- An insulating cap for the end of one stator tooth in a 400 V servo motor; it carries the coil's end turns. Twelve teeth with two ends each make 144,000 a year.
- Datum: the iron's end face, z = 0; y runs outward from the motor axis along the tooth's middle.
- Tooth: 6.6 mm wide; the coil lies between y = 27 and 38.8. Holes of 1.6 mm at (±4.5, 40.9).
- Slot papers, 0.25 mm thick, stand 3 mm past the iron and must lap the cap.
- Coil: 0.63 mm wire under winding tension. It builds to z = 7.2 at its inner side and 10.2 at its outer side. Both wire ends need holding.
- Neighbouring teeth stand at 30°; a round tongue of 0.8 mm radius joins them at radius 41.9.
- The rotor turns inside, 50 mm across.
- At the rear, the cap stands inside the housing's bore, 86 mm across.
- At the rear, a wiring ring rests at z = 12. Its lugs, 1.4 mm wide and 2 mm high, point at the iron on the middle line.
- Winding temperature up to 155 °C.

The cap must insulate at 155 °C and stay stiff under wire tension, so it is moulded in glass-filled PPS. The mould parts at the foot, and 0.5° of draft frees the flanges.

The saddle is as wide as the tooth and 4 mm high: 3 mm of straight side for the papers to lap, then a 1 mm radius so that the wire does not kink. It is hollow, with walls of 1.4 mm, to avoid a thick lump that would sink.

The inner flange is 8 mm high and the outer one 12 mm, each higher than the coil beside it. The inner flange begins at y = 25.8 and clears the rotor.

Two tapered pegs, 2.5 mm long, locate the cap until the wire holds it down. Three notches are cut in the outer flange: the side ones hold the wire's ends, and the middle one takes the ring's lug. The outer corners are cut off, so a neighbour's tongue can slide past while the ring is closed.

The model, in CadQuery:

```python
"""Tooth insulator. An end cap: it stands on the stack's end face, and the slot liners lap its saddle and flanges."""

import math
import cadquery as cq

FLAT = 50  # half the motor's width; here it only makes the cuts long enough
CAST_FILLET = 0.8
TEETH = 12
TOOTH_W = 6.6
NECK_Y = 27
YOKE_Y = 38.8
TONGUE_R = 0.8
PEG_AT = (4.5, 40.9)
PEG_D = 1.5
PEG_L = 2.5
PAPER_OVER = 3
SLOT_PLAY = 0.3  # left free on each side of a slot's middle
INSULATOR_INNER_Y, INSULATOR_OUTER_Y, INSULATOR_DRAFT = 25.8, 40.3, 0.5
SADDLE_R, SADDLE_WALL = 1, 1.4
SADDLE_H = PAPER_OVER + SADDLE_R
INSULATOR_FOOT = (11.6, 42, 1.4)  # it carries the pegs: wide, its outer edge, thick
INNER_FLANGE_H, OUTER_FLANGE_H, WIRE_NOTCH = 8, 12, (5.5, 1.6, 2.5)  # notch: from the middle, wide, deep


def tan(degrees):
    return math.tan(math.radians(degrees))


def four(x, y):
    return [(x, y), (-x, y), (-x, -y), (x, -y)]


PEGS = four(*PEG_AT)[:2]


def slot_x(y):
    """How far an insulator or slot liner reaches from its tooth's middle, at height y."""
    return y * tan(180 / TEETH) - SLOT_PLAY


def winding_room():
    """The channel between an insulator's flanges that the wire runs in."""
    spread = OUTER_FLANGE_H * tan(INSULATOR_DRAFT)
    channel = (
        cq.Workplane("YZ")
        .polyline([
            (NECK_Y, 0),
            (YOKE_Y, 0),
            (YOKE_Y + spread, OUTER_FLANGE_H),
            (NECK_Y - spread, OUTER_FLANGE_H),
        ])
        .close()
        .extrude(FLAT / 4, both=True)
    )
    profile = (
        cq.Sketch()
        .trapezoid(TOOTH_W, SADDLE_H, 90 - 2 * INSULATOR_DRAFT)
        .vertices(">Y")
        .fillet(SADDLE_R)
    )
    saddle = cq.Workplane("XZ", origin=(0, 0, SADDLE_H / 2)).placeSketch(profile).extrude(-FLAT)
    return channel.cut(saddle)


def saddle_hollow():
    """A cast pocket, with draft and a rounded floor."""
    hollow = cq.Sketch().rect(TOOTH_W - 2 * SADDLE_WALL, YOKE_Y - NECK_Y - 0.2).vertices().fillet(1)
    return (
        cq.Workplane("XY", origin=(0, (NECK_Y + YOKE_Y) / 2, 0))
        .placeSketch(hollow)
        .extrude(SADDLE_H - SADDLE_WALL, taper=1)
        .faces(">Z")
        .edges()
        .fillet(CAST_FILLET)
    )


corner = INSULATOR_OUTER_Y - TONGUE_R  # cut off, so that the neighbour's tongue slides past
side = [
    (slot_x(INSULATOR_INNER_Y), INSULATOR_INNER_Y),
    (slot_x(corner), corner),
    (slot_x(corner) - TONGUE_R, INSULATOR_OUTER_Y),
]
insulator = (
    cq.Workplane("XY")
    .polyline(side + [(-x, y) for x, y in reversed(side)])
    .close()
    .extrude(OUTER_FLANGE_H, taper=INSULATOR_DRAFT)
)

wide, edge, thick = INSULATOR_FOOT
foot_depth = edge - YOKE_Y - 0.3
foot = (
    cq.Workplane("XY", origin=(0, edge - foot_depth / 2, 0))
    .placeSketch(cq.Sketch().rect(wide, foot_depth).vertices().fillet(1))
    .extrude(thick, taper=2)
)
peg = cq.Solid.makeCone(PEG_D / 2 - 0.15, PEG_D / 2, PEG_L, pnt=cq.Vector(0, 0, -PEG_L))
pegs = cq.Workplane("XY").pushPoints(PEGS).eachpoint(lambda loc: peg.moved(loc))

insulator = insulator.union(foot).union(pegs).cut(winding_room()).cut(saddle_hollow())

insulator = insulator.cut(
    cq.Workplane("XY", origin=(0, NECK_Y, INNER_FLANGE_H))
    .box(FLAT, TOOTH_W, OUTER_FLANGE_H, centered=(True, True, False))
)

# two notches hold the wire's ends during winding; the middle one takes a lug of the link ring
x, wide, deep = WIRE_NOTCH
notches = (
    cq.Sketch()
    .push([(side * x, OUTER_FLANGE_H - deep / 2) for side in (1, 0, -1)])
    .trapezoid(wide, deep, 85, angle=180)
)
insulator = insulator.cut(cq.Workplane("XZ").placeSketch(notches).extrude(-FLAT))

result = insulator
```
